On the room side of an entry door, this round plate guides the lever and clamps the handle set together.

- Datum: the lever's axis on the seat in the door's face; heights are toward the room.
- The seat is a round recess, 55 mm in diameter and 2 mm deep.
- The lever's journal, 15.5 mm in diameter, lies between heights 3.1 and 10.1 mm; the lever's body starts there.
- Two countersunk M4 x 100 screws pass 19 mm either side of the axis. Their threads begin 83 mm below the seat and are 10.5 mm deep.
- Pushing the lever with 200 N puts about 400 N sideways on the journal.
- Indoors; bright chrome finish.
- 2,000 a year.

The screws' length fixes the height. With the heads flush at 8 mm, the tips reach 92 mm below the seat and engage 9 of the 10.5 mm of thread, so they clamp before they bottom.

I die-cast the plate in zinc, then tumble and chrome it. It is 54 mm across, 0.5 mm clear of its seat all round, with 2 mm walls and 2° draft.

A hollow shell would sink under the screw heads. Each screw therefore has its own pillar, 9 mm thick at the foot, that stands on the door and carries the clamping force straight down. The hole is 4.5 mm, with a 90° seat for the head.

The lever turns in a 7 mm long bore, 15.85 mm at its narrow end. The draft opens it to 16.3 mm toward the room, so the straight journal bears near the narrow end, not along all 7 mm. Once that edge has bedded in by 0.035 mm, 1 mm of length carries the load and sees about 400 / (15.5 × 1) = 26 MPa, well below the 200 MPa or so at which die-cast zinc yields. A raised ring, 2 mm high, lengthens this bore and ends 0.1 mm from the lever.

The part in FreeCAD (millimetres):

```python
"""Inner rose."""

import math
import FreeCAD as App
import Part
from FreeCAD import Vector

SCREW_X = 19
WALL = 2
DRAFT = 2
ROOT_R = 0.5
ROSE_D = 54
ROSE_T = 8
ROSE_STEP = 2
JOURNAL_D = 16
JOURNAL_L = 7
SCREWS = [(-SCREW_X, 0), (SCREW_X, 0)]


def circles(shape):
    """Circular edges, smallest first."""
    edges = [e for e in shape.Edges if isinstance(e.Curve, Part.Circle)]
    return sorted(edges, key=lambda e: e.Curve.Radius)


def dome(w, tall, r):
    top = w / 2 - tall * math.tan(math.radians(DRAFT))
    body = Part.makeCone(w / 2, top, tall)
    return body.makeFillet(r, [circles(body)[0]])


def cap(w, tall, r):
    return dome(w, tall, r).cut(dome(w - 2 * WALL, tall - WALL, max(r - WALL, 0.5)))


def boss(d, z0, z1):
    """Drafted, d across at its free end z0."""
    root = d / 2 + (z1 - z0) * math.tan(math.radians(DRAFT))
    return Part.makeCone(d / 2, root, z1 - z0, Vector(0, 0, z0))


def stem(d, z0, ceiling):
    """A boss that hangs from a cap, with a radius at its root."""
    post = Part.makeCylinder((d + 3) / 2, ROOT_R, Vector(0, 0, ceiling))
    body = boss(d, z0, ceiling).fuse(post)
    return body.makeFillet(ROOT_R, [circles(body)[1]])


def sunk(d):
    """Clearance hole and seat of an ISO 10642 screw, from its head's face down."""
    head, hole = 1.12 * d, {4: 4.5, 5: 5.5, 6: 6.6}[d] / 2
    points = [(0, -9), (hole, -9), (hole + 0.2, hole + 0.2 - head), (head, 0), (head + 0.1, 3), (0, 3), (0, -9)]
    profile = Part.Face(Part.makePolygon([Vector(x, 0, z) for x, z in points]))
    return profile.revolve(Vector(0, 0, 0), Vector(0, 0, 1), 360)


def rose():
    top = ROSE_T + ROSE_STEP
    step = Part.makeCone(18, 18 - ROSE_STEP, ROSE_STEP, Vector(0, 0, ROSE_T))
    return (
        cap(ROSE_D, ROSE_T, 4)
        .fuse(step)
        .fuse(stem(JOURNAL_D + 2 * WALL, top - JOURNAL_L, ROSE_T - WALL))
        .cut(boss(JOURNAL_D - 0.15, top - JOURNAL_L, top))
    )


d = 4
tall = ROSE_T

piece = rose()
for x, y in SCREWS:
    piece = piece.fuse(stem(d + 5, 0, tall - WALL).translated(Vector(x, y, 0)))
    piece = piece.cut(sunk(d).translated(Vector(x, y, tall)))

result = piece.removeSplitter()
Part.show(result)
```
